A spindle motor tilts 5° in any direction inside a sliding sleeve. This part joins the two like a universal joint. All sizes are from the pivot's centre.

- Outside: the sleeve's bore, 69 mm in diameter. Two 4 mm hardened pins, opposite each other, are fixed in the sleeve and point inward.
- Inside: a ball on the motor's carrier, 50 mm in diameter, with two 4 mm pins fixed in it, square to the first pair.
- Both pairs of pins turn in this part by 5° either way, greased. The part also keeps the motor central.
- Behind: the carrier's flange, 66 mm in diameter, 7 mm from the centre, which tilts with the motor.
- Load: shocks of about 1.1 kN along the axis, shared by each pair of pins; 0.32 N m of torque.
- Air must pass lengthwise as the sleeve slides.
- Needed: 600 a year.

Hardened pins that rock through a few degrees under shock want a bearing metal, and the ring is small enough to be all of it. Phosphor bronze therefore serves as both structure and bush.

The rim is part of a sphere, 68.95 mm in diameter. A plain cylinder of that size would reach 34.67 mm at 5° and jam in the sleeve's 34.5 mm radius. The bore, 50.05 mm, is plain, since the ball inside it is round already.

Length is a balance. The tilted flange comes to within 4.1 mm of the centre plane, so the ring's 7.5 mm leaves about 0.35 mm. At 1.1 kN each pin carries 550 N, which bends the ring with 8.2 N m and gives about 110 MPa at a pin hole.

Four 4 mm holes between the pins let air through.

Bore and rim are turned in one chucking, so they share a centre. The pin holes are reamed in a jig to 4.02 mm.

The model, in OpenSCAD:

```openscad
// Gimbal ring. Its spherical rim centres it in the sleeve, and its bore centres the carrier's ball; the pins turn in it, greased.

$fn = 192;
eps = 0.01;

EDGE = 0.3;
SLIP = 0.02;
RUN = 0.05;
CUP_D = 69;
GIMBAL_L = 7.5;
GIMBAL_VENT_D = 4;
GIMBAL_VENT_PCD = 60;
GIMBAL_PIN_D = 4;
BALL_D = 50;
GIMBAL_D = CUP_D - RUN;

LEAN_ANGLES = [0, 180];
TILT_ANGLES = [90, 270];

// The section that is revolved about z.
module half_section() {
    bore = (BALL_D + RUN) / 2;
    top = GIMBAL_L / 2;
    intersection() {
        circle(d = GIMBAL_D);
        polygon([
            [CUP_D / 2, -top],
            [CUP_D / 2, top],
            [bore + EDGE, top],
            [bore, top - EDGE],
            [bore, -top + EDGE],
            [bore + EDGE, -top]
        ]);
    }
}

// A hole inward from the rim.
module radial_hole(angle, d, depth) {
    rotate([0, 0, angle])
        translate([CUP_D / 2, 0, 0])
            rotate([0, -90, 0])
                cylinder(d = d, h = depth);
}

module ring() {
    difference() {
        rotate_extrude() half_section();
        for (angle = concat(LEAN_ANGLES, TILT_ANGLES))
            radial_hole(angle, GIMBAL_PIN_D + SLIP, CUP_D - BALL_D);
        for (angle = [45 : 90 : 315])  // air passes as the sleeve slides
            rotate([0, 0, angle])
                translate([GIMBAL_VENT_PCD / 2, 0, 0])
                    cylinder(d = GIMBAL_VENT_D, h = GIMBAL_L + 2 * eps, center = true);
    }
}

ring();
```
